- Holds a small servo motor inside a robot's elbow and tensions its belt.
- Datum: the forearm's roll axis and the motor's flange face; x forward, y sideways, z up.
- Motor: behind the face, 60 mm square, 1.3 kg, pilot 50 mm, four M4 on 70 mm. Its axis is at y = 17, z = −44 with the belt at nominal tension.
- Driven pulley: on the roll axis.
- Elbow: two flat ledges at z = 30, with M5 threads at x = −21, y = ±37.5, reached from above. An as-cast rib crosses the floor from x = 7 forward and rises to z = −67.
- A 26 mm cable tube turns on the roll axis and passes the motor's face. It comes in from the front with the forearm, after motor and reducer.
- Motor and bracket go in from above through an opening 96 mm wide, its top edge at z = 52. The motor must shift 17 mm toward −y to pass between the ledges.
- Quantity: 600 a year.

A single bend does the job: a lip that lies on the ledges and a web that hangs down in front of the motor. It is 3 mm DC01 sheet, laser-cut, with a 3 mm inside radius.

The lip has two slots for M5 that allow ±4 mm sideways. As the motor hangs 21° off the vertical, this changes the belt's centre distance by about 4 × sin 21° = 1.4 mm: exactly, 1.6 mm more or 1.3 mm less. Straight below the axis, sliding would hardly tension it.

The cable tube passes through a slot in the web, 37 × 29 mm. That leaves 1.5 mm round the tube at either end of the adjustment.

One side of the web is cut back to y = −26, and the cut runs on up through the bend and into the lip as far as x = −6. Before the unit can come out, the forearm with its cable tube and then the reducer with its pulley are drawn off forward, as the tube stands in the web's slot and the pulley in the belt. The unit is then raised 30 mm and shifted 17 mm; the cut edge passes at −43, inside the opening's −48, while the full-width lip is already above it.

If the cut stopped below the bend, at z = 26, the flange beside it would be only 7 mm high, and a press brake needs about 14 mm in 3 mm sheet. As it is, only the 73 mm above the web are bent. The bend begins at x = −3, 3 mm in front of the lip's cut edge.

The two lower motor screws are M4 button heads (ISO 7380), 2.2 mm high, which leave 1.8 mm to the elbow's rib. Cap heads, 4 mm high, would end at x = 7, right against it, with nothing left for the casting's tolerance. The model below shows no screws.

CAD program (CadQuery, mm):

```python
"""J4 motor bracket. J4 is the forearm's roll axis, at y = z = 0. The motor's flange face is at x = 209 here, not at x = 0."""

import math
import cadquery as cq


def belt_centres(small, large, teeth):
    b = (teeth - (small + large) / 2) * BELT_PITCH / 4
    return b + math.sqrt(b * b - ((large - small) * BELT_PITCH / math.pi) ** 2 / 8)


CLEAR = {4: 4.5, 5: 5.5}
MOTOR_PILOT, MOTOR_PCD = 50, 70
BELT_PITCH = 3
BELTS = {"J4": (30, 48, 71)}  # teeth of the motor's pulley, the reducer's pulley and the belt
J4_MOTOR_X, J4_SLANT, J4_SHIFT = 209, 21, 4
J4_CENTRES = belt_centres(*BELTS["J4"])
J4_MOTOR = (J4_CENTRES * math.sin(math.radians(J4_SLANT)), -J4_CENTRES * math.cos(math.radians(J4_SLANT)))  # y and z
J4_LEDGE = 30
J4_BRACKET_SCREWS = [(188, -37.5), (188, 37.5)]
BRACKET_T = 3
BRACKET_END = 180
BRACKET_HALF = 47
J4_TAIL, J4_TAIL_PLAY = (26, 203, 218), 1.5  # the cable tube's tail reaches through this bracket: diameter, end and root; and the play round it

BRACKET_BOTTOM, BRACKET_CORNER = J4_MOTOR[1] - 30.5, 5
BRACKET_WAIST, WAIST_CORNER = (J4_MOTOR_X - 6, -26), 2  # x and y to which one side is cut back; the radius in that corner ends short of the bend

x, t = J4_MOTOR_X, BRACKET_T

bracket = (
    cq.Workplane("XZ")
    .polyline([
        (x, BRACKET_BOTTOM),
        (x + t, BRACKET_BOTTOM),
        (x + t, J4_LEDGE + t),
        (BRACKET_END, J4_LEDGE + t),
        (BRACKET_END, J4_LEDGE),
        (x, J4_LEDGE),
    ])
    .close()
    .extrude(BRACKET_HALF, both=True)
)
bracket = bracket.edges(cq.selectors.NearestToPointSelector((x, 0, J4_LEDGE))).fillet(t)
bracket = bracket.edges(cq.selectors.NearestToPointSelector((x + t, 0, J4_LEDGE + t))).fillet(2 * t)
bracket = bracket.edges("|X").edges("<Z").fillet(BRACKET_CORNER)

# one side of the web goes, with its bend, so that it passes the opening on top of the elbow
waist = (
    cq.Workplane("XY", origin=(BRACKET_WAIST[0], BRACKET_WAIST[1] - 40, 0))
    .box(40, 40, 200, centered=(False, False, True))
    .edges("|Z")
    .fillet(WAIST_CORNER)
)
bracket = bracket.cut(waist)

# the motor's holes and the cable tube's slot
motor_face = cq.Workplane("YZ", origin=(x, *J4_MOTOR))
pilot = motor_face.circle(MOTOR_PILOT / 2 + 0.2).extrude(t)
screws = (
    motor_face.polarArray(MOTOR_PCD / 2, 45, 360, 4)
    .circle(CLEAR[4] / 2)  # the lower two take button heads, clear of the elbow's rib
    .extrude(t)
)
tail_width = J4_TAIL[0] + 2 * J4_TAIL_PLAY
tail_slot = cq.Workplane("YZ", origin=(x, 0, 0)).slot2D(2 * J4_SHIFT + tail_width, tail_width).extrude(t)
bracket = bracket.cut(pilot).cut(screws).cut(tail_slot)

# tensioning slots
tensioning_slots = (
    cq.Workplane("XY", origin=(0, 0, J4_LEDGE + t))
    .pushPoints(J4_BRACKET_SCREWS)
    .slot2D(CLEAR[5] + 2 * J4_SHIFT, CLEAR[5], 90)
    .extrude(-t)
)
bracket = bracket.cut(tensioning_slots)

result = bracket
```
